A quadcopter's autopilot needs a seat of its own at the centre of the body, separate from the top plate, which is lifted off past it for arm repairs.

- Support: four M3 posts on a 30.5 mm square, centred on the datum. The autopilot uses the same four points.
- Surroundings: a window in the top plate, 40 mm across by 50 mm lengthwise, with the same centre. This part must not touch its edges.
- The top plate is 2 mm thick. Both faces of this part lie level with its faces.
- Wires come up from a board underneath.
- The autopilot weighs about 50 g, and its underside may be bare.
- It is unscrewed from above to reach the board below.
- Quantity: 1,000 a year.

The part has to be level with a 2 mm plate, so it is 2 mm thick. Phenolic laminate insulates the bare underside of the autopilot, and 50 g hardly loads it. Routing suits a flat part with many openings.

It measures 38 × 48 mm, which leaves a 1 mm gap all round the window. The 3.2 mm holes on the 30.5 mm square keep 2.15 mm of material to the nearer edges.

Wires come up through an 8 mm centre hole and four sector-shaped openings round it. The sectors face the plate's sides, so the webs between them run along the diagonals towards the four screws, where the load goes. The openings' corners have a 1.1 mm radius for the cutter.

The model, in OpenSCAD:

```openscad
// Controller plate. An island, flush in the upper plate's window.

$fn = 96;

UPPER_SHEET = 2;
M3_CLEAR = 3.2;
INSIDE_R = 1.1;  // the least inside corner of a routed plate
CONTROLLER_GRID = 30.5;  // the standard M3 flight controller pattern
WINDOW = [40, 50];
WINDOW_GAP = 1;
WINDOW_R = 2;
CONTROLLER_BORE = 8;
SECTOR_R = [8, 15];
SECTOR_ANGLE = 27;
QUADRANTS = [[1, 1], [-1, 1], [-1, -1], [1, -1]];

// A point and its mirror images in both axes.
function four(x, y) = [for (q = QUADRANTS) [q[0] * x, q[1] * y]];

CONTROLLER_POINTS = four(CONTROLLER_GRID / 2, CONTROLLER_GRID / 2);

module rounded_rectangle(size, r) {
    offset(r = r)
        square([size[0] - 2 * r, size[1] - 2 * r], center = true);
}

module sector() {
    inner = SECTOR_R[0];
    outer = SECTOR_R[1];
    half = 2 * outer * tan(SECTOR_ANGLE);
    offset(r = INSIDE_R)
        offset(delta = -INSIDE_R)
            difference() {
                intersection() {
                    polygon([[0, 0], [2 * outer, -half], [2 * outer, half]]);
                    circle(outer);
                }
                circle(inner);
            }
}

// A bore with four sectors round it.
module rosette() {
    circle(d = CONTROLLER_BORE);
    for (a = [0 : 90 : 270])
        rotate(a)
            sector();
}

module plate() {
    linear_extrude(UPPER_SHEET)
        difference() {
            rounded_rectangle(
                [WINDOW[0] - 2 * WINDOW_GAP, WINDOW[1] - 2 * WINDOW_GAP],
                WINDOW_R - WINDOW_GAP
            );
            rosette();
            for (p = CONTROLLER_POINTS)
                translate(p)
                    circle(d = M3_CLEAR);
        }
}

plate();
```
